A glass lifter's mast leans back 15° and must be joined to the rear ends of two chassis rails; this part makes that joint. Take as datum the centre of the mast's lower front edge, and measure up the slope. The mast is 90 mm wide. The rails are 50 mm wide and 100 mm high, 300 mm over their outer faces, with undersides level with the datum and ends cut to the mast's lean. A 60 mm square cross tube, with 4 mm walls like the rails, lies between the rails along the datum edge, on the side away from the mast. Two vacuum hoses enter the mast in 22 mm grommet holes, 85 mm up and 16 mm either side of centre. At worst the mast pulls upward with 10 kN and bends the joint by 2.4 kN m. Indoor use; 150 a year.

The joint has to spread a narrow mast's load to rails that stand outside it, and let two hoses through.

I use a flat S355 plate, laser-cut with its holes, then welded in and powder-coated with the chassis. It is 300 mm wide, to the rails' outer faces. A 100 mm rail cut at 15° measures 100 / cos 15° = 103.5 mm along the slope, so a height of 104 mm, from the datum up, closes each rail's hollow. The rails meet the plate's front face, 6 mm ahead of the datum, so 6 × tan 15° = 1.6 mm of their lower walls stays bare below the plate's edge; the weld runs along that step.

The plate is 6 mm thick. The upward pull passes through two sections beside the mast: 10,000 / (2 × 104 × 6) = 8 MPa. The bending moment is the harder load. Half of it twists the joint on each side of the mast: in the plate alone that would be 1,200,000 × 3 / (104 × 6²) = 960 MPa, far past the yield of S355. So the cross tube, welded to the plate's front and to both rails, must carry it: 1,200,000 / (2 × 56² × 4) = 48 MPa.

The two 22 mm holes match the mast's, so one long grommet lines both walls. They clear the cross tube by 14 mm and leave 8 mm of plate above them.

The part in OpenSCAD (millimetres):

```openscad
// Rear plate. x runs to the left, y up the slope and z forward from the mast's front face.
// The origin is on that face, square across from the boom's pivot near the mast's top, so the brief's datum is at y = -1030.8.

$fn = 96;

SIDES = [-1, 1];  // right, left
HOSE_PORT = 22;
RAIL_H = 100;
RAIL_OUT = 150;
RAIL_Z = 135;
RAIL_LOW = RAIL_Z - RAIL_H / 2;
REAR_PLATE_T = 6;
PIVOT = [-1161, 1060];
MAST_LEAN = 15;
MAST_D = 160;
FOOT_PORT_S = -946;
HOSE_Y = 16;

function mast_s(a, z) = (z - PIVOT[1] - a * sin(MAST_LEAN)) / cos(MAST_LEAN);

module holes(d, places) {
    for (place = places)
        translate(place)
            circle(d = d);
}

REAR_PLATE_S = mast_s(MAST_D / 2, RAIL_LOW);
REAR_PLATE_H = 104;

module plate() {
    linear_extrude(REAR_PLATE_T)
        difference() {
            translate([-RAIL_OUT, REAR_PLATE_S])
                square([2 * RAIL_OUT, REAR_PLATE_H]);
            holes(HOSE_PORT, [for (side = SIDES) [side * HOSE_Y, FOOT_PORT_S]]);
        }
}

plate();
```
